- Job: hold the motor and gear case of one drive wheel under a delivery robot's chassis, and close the case's open, greased side.
- Datum: wheel axis at the case's open face; x outward to the wheel, y along the robot, z up.
- Gear case: 108 x 66, y -34 to 74; M5 threads at y -26 and 65, z ±25; locating pins of 4 mm at (-16, 27) and (55, -27).
- Motor on the other side: axis at y 37.5, boss 32, four M5 on a 44 circle. The gears need this distance kept.
- Chassis underside: z 8, open from y -36 to 76. M5 threads (x, y): (16, -77), (16, -49), (16, 91), (32, 91).
- Load: up to 310 N upward at x 78; the motor's 1.8 kg hangs about 80 inward.
- Room: tyre from x 63; nothing below z -38.
- The whole drive goes in from below.
- 400 a year.

The wheel pushes up 80 mm from the middle of this plate, so the part has to carry a moment into the chassis. With the motor's weight it comes to 310 N x 0.08 m + 1.4 = 26 N m.

I laser-cut it from 4 mm S235 and bend a foot outward at each end, under the chassis beyond the opening. The feet are 50 and 26 mm wide, so the bends have 203 mm³ and see about 129 MPa. In 3 mm sheet it would be 229, practically at yield. The feet reach 40 mm toward the wheel, which shortens its lever and stays clear of the tyre.

The flat middle covers the case's 108 x 66 face as its lid. It has a 32.2 mm hole for the motor's boss. The two pin holes are reamed in a jig, because they set the gears' distance; the screw holes have clearance. Round reliefs end the bends beside the lid. The sheet is tumbled and powder coated, with the two pin holes plugged: a coat of 0.06 mm would narrow them from 4.03 to 3.91 mm, too tight for the 4 mm pins.

The part in build123d (millimetres):

```python
"""Carrier. The lid of the gear case, with a foot bent outward at each end."""

import math
from build123d import *

def drilled(holes):
    """The cutters for a list of (mouth, direction, diameter, depth)."""
    return [Solid.make_cylinder(d / 2, depth, Plane(at, z_dir=along)) for at, along, d, depth in holes]


def walk(start, heading, steps, t):
    """Each step's first and last place and heading, with the middle one between them for a bend."""
    p, legs = Vector(*start), []
    for step in steps:
        ahead = Vector(1, 0).rotate(Axis.Z, heading)
        if isinstance(step, tuple):
            centre = p + ahead.rotate(Axis.Z, math.copysign(90, step[0])) * (step[1] + t / 2)
            legs.append([(centre + (p - centre).rotate(Axis.Z, step[0] * f), heading + step[0] * f) for f in (0, 0.5, 1)])
        else:
            legs.append([(p, heading), (p + ahead * step, heading)])
        p, heading = legs[-1][-1]
    return legs


def bent(start, heading, steps, t):
    """The section of a bent strip."""
    legs = walk(start, heading, steps, t)
    beside = lambda pose, side: pose[0] + Vector(0, side * t / 2).rotate(Axis.Z, pose[1])
    edges = [(Edge.make_line if len(leg) == 2 else Edge.make_three_point_arc)(*(beside(pose, side) for pose in leg)) for side in (1, -1) for leg in legs]
    face = Face(Wire(edges + [Edge.make_line(beside(pose, 1), beside(pose, -1)) for pose in (legs[0][0], legs[-1][-1])]))
    return face if face.normal_at().Z > 0 else -face


def four(x, y, cy=0):
    return [(a * x, cy + b * y) for a in (-1, 1) for b in (-1, 1)]


def holes(d, points):
    """Round holes in the sketch in hand."""
    return [Pos(*p) * Face(Wire.make_circle(d / 2)) for p in points]


CLEAR = {3: 3.4, 4: 4.5, 5: 5.5, 6: 6.6, 8: 9, 10: 10.5}
CHASSIS_Z = 61
WHEEL_D = 106
MODULE = 1.5
PINION_TEETH = 20
GEAR_TEETH = 30
MOTOR_Y = MODULE * (PINION_TEETH + GEAR_TEETH) / 2
CASE_Y = (-34, 74)
CASE_HALF = 33
CASE_CORNER = 8
DOWEL_HOLE = 4.03
CASE_SCREWS = [(y, z) for y in (-26, 65) for z in (-25, 25)]
CASE_DOWELS = [(-16, 27), (55, -27)]
CARRIER_T = 4
CARRIER_R = 4
CARRIER_REACH = 40
CARRIER_HEEL = 14
CARRIER_FEET, FOOT_TOP = [(-88, CASE_Y[0] - CARRIER_T), (CASE_Y[1] + CARRIER_T, 104)], CHASSIS_Z - WHEEL_D / 2  # they lie under the chassis plate, before and behind the well
UNIT_SCREWS = [(16, -77), (16, -49), (16, 91), (32, 91)]
MOTOR_PCD = 44
MOTOR_BOSS = 32
MOTOR_SCREWS = four(MOTOR_PCD / 2 / math.sqrt(2), MOTOR_PCD / 2 / math.sqrt(2))

t, r = CARRIER_T, CARRIER_R
root, (near, far) = FOOT_TOP - r - 1.5 * t, (CARRIER_FEET[0][0], CARRIER_FEET[1][1])
with BuildPart() as carrier:
    with BuildSketch(Plane.YZ):
        with Locations((sum(CASE_Y) / 2, 0)):
            RectangleRounded(CASE_Y[1] - CASE_Y[0], 2 * CASE_HALF, CASE_CORNER)
        Polygon((near, root), (near, -CARRIER_HEEL), (CASE_Y[0], -CASE_HALF), (CASE_Y[1], -CASE_HALF), (far, -CARRIER_HEEL), (far, root), align=None)
        add(holes(t, [(CASE_Y[0] - t / 2, root), (CASE_Y[1] + t / 2, root)]), mode=Mode.SUBTRACT)  # bend reliefs
        add(holes(MOTOR_BOSS + 0.2, [(MOTOR_Y, 0)]) + holes(CLEAR[5], CASE_SCREWS + [(MOTOR_Y + y, z) for y, z in MOTOR_SCREWS]) + holes(DOWEL_HOLE, CASE_DOWELS), mode=Mode.SUBTRACT)
    extrude(amount=-t)
    for start, end in CARRIER_FEET:
        with BuildSketch(Plane.XZ.offset(-end)):
            add(bent((-t / 2, root), 90, [t / 2, (-90, r), CARRIER_REACH - r], t))
        extrude(amount=end - start)
    fillet(carrier.edges().filter_by(Axis.Z).group_by(Axis.X)[-1], 4)
    add(drilled([((x, y, FOOT_TOP), (0, 0, -1), CLEAR[5], t) for x, y in UNIT_SCREWS]), mode=Mode.SUBTRACT)

result = carrier.part
```
